When a survey vehicle surfaces, its aerial has to stand above the water, and under way it must not drag much. Design the cover for that aerial.

Measure from the top of the flat base that it stands on, which is 120 mm long and 36 mm wide.
- The aerial is a potted block, 32 mm long and 12 mm thick, with its foot centred on the middle of the base. It rises 90 mm and leans back by 45 mm over that height. It goes into the cover from below.
- A strobe's light pipe, 10 mm across and 18 mm long, stands on the aerial's top end and must shine out above.
- Two M4 screws come up through the base, 28 mm fore and aft of its middle.
- Four more M4 screws hold the base down, in ears 30 mm fore and aft of its middle and 24.5 mm to either side. They go in from above once the cover is on, so their 7 mm heads and a straight driver must pass it.
- Radio signals must pass, and a crew must spot it in waves.
- Sea water at 305 m, 40 a year, no mould.

Radio has to pass and there is no mould, which points to PA12 printed from powder, here in orange. Printing also allows the leaning shape with its slanted pocket in one piece.

The cover is a stack of streamlined sections that sweep back with the aerial. At the foot it is 90 mm long and 27 mm thick, so it stays within the base. It widens to a pod near the top and ends at 100 mm, which leaves a roof over the aerial. The pod is 40 mm wide, 20 mm to either side, and the heads of the base's own screws start at 21 mm, so they pass it by about 1 mm. A 10.2 mm hole through that roof lets the light pipe out.

The pocket has 0.2 mm of play round the aerial for adhesive. Over the aerial's top end it has 0.5 mm: a pocket of just the aerial's 90 mm can come out of the printer 0.3 mm short, which would hold the cover off its base. The pocket therefore goes on along its slant to a height of 90.5 mm, with adhesive to fill the gap; the roof is still 9.5 mm thick. Beside the aerial's rear edge the wall gets down to about 1 mm. I accept that, since the potted block behind it is solid and bonded. With no air space inside, depth has nothing to crush. Two holes, 5 mm across and 10 mm deep, take heat-set inserts for the screws.

CAD program (CadQuery, mm):

```python
"""Radome."""

import cadquery as cq

RADOME_ROWS = [(0, 45, -45, 26), (12, 39, -46, 24), (24, 33, -49, 23), (36, 26.5, -53.5, 22.5), (48, 20, -60, 23),
               (58, 15, -69, 25), (66, 11, -79, 28), (73, 7.5, -91, 33), (80, 4, -101, 37), (86, 0, -105, 38.5),
               (92, -5, -103.5, 36), (97, -12, -95, 28), (100, -26, -76, 13)]  # height, front, back, thickness
AERIAL_SIZE = (32, 12, 90)
AERIAL_RAKE = 45
AERIAL_END_PLAY = 0.5  # over the aerial's top end, since the pocket can print 0.3 short
RADOME_SCREW_X = 28
LENS_D, LENS_L = 10, 18  # leads the strobe's light out over the radome's top


def foil(z, front, back, thickness, edge=1.0):
    """A symmetric NACA section from front to back along x, with a blunt trailing edge."""
    stations = (1, 0.8, 0.6, 0.4, 0.25, 0.12, 0.04, 0.01)
    half = [5 * thickness * (0.2969 * s**0.5 - 0.126 * s - 0.3516 * s**2 + 0.2843 * s**3 - 0.1036 * s**4) + s * edge / 2 for s in stations]
    side = [(front + (back - front) * s, y) for s, y in zip(stations, half)]
    knots = [(1 - s**0.5) / 2 for s in stations]  # alike in all sections, for a fair loft
    return (
        cq.Workplane("XY", origin=(0, 0, z))
        .spline(
            [*side, (front, 0), *[(x, -y) for x, y in side[::-1]]],
            parameters=[*knots, 0.5, *[1 - k for k in knots[::-1]]],
        )
        .close()
        .val()
    )


def aerial_pocket(play, end_play=0):
    half, height = AERIAL_SIZE[0] / 2 + play, AERIAL_SIZE[2] + end_play
    rake = AERIAL_RAKE * height / AERIAL_SIZE[2]  # the slant stays the aerial's
    return (
        cq.Workplane("XZ")
        .polyline([(-half, 0), (half, 0), (half - rake, height), (-half - rake, height)])
        .close()
        .extrude(AERIAL_SIZE[1] / 2 + play, both=True)
    )


inserts = (
    cq.Workplane("XY")
    .pushPoints([(-RADOME_SCREW_X, 0), (RADOME_SCREW_X, 0)])
    .circle(5 / 2)
    .extrude(10)
)  # for heat-set inserts
lens = (
    cq.Workplane("XY", origin=(-AERIAL_RAKE, 0, AERIAL_SIZE[2] - 1))
    .circle((LENS_D + 0.2) / 2)
    .extrude(LENS_L)
)

radome = cq.Workplane(
    obj=cq.Solid.makeLoft([foil(z, front, back, thickness, 4) for z, front, back, thickness in RADOME_ROWS])
)
radome = radome.cut(aerial_pocket(0.2, AERIAL_END_PLAY)).cut(inserts).cut(lens)

result = radome
```
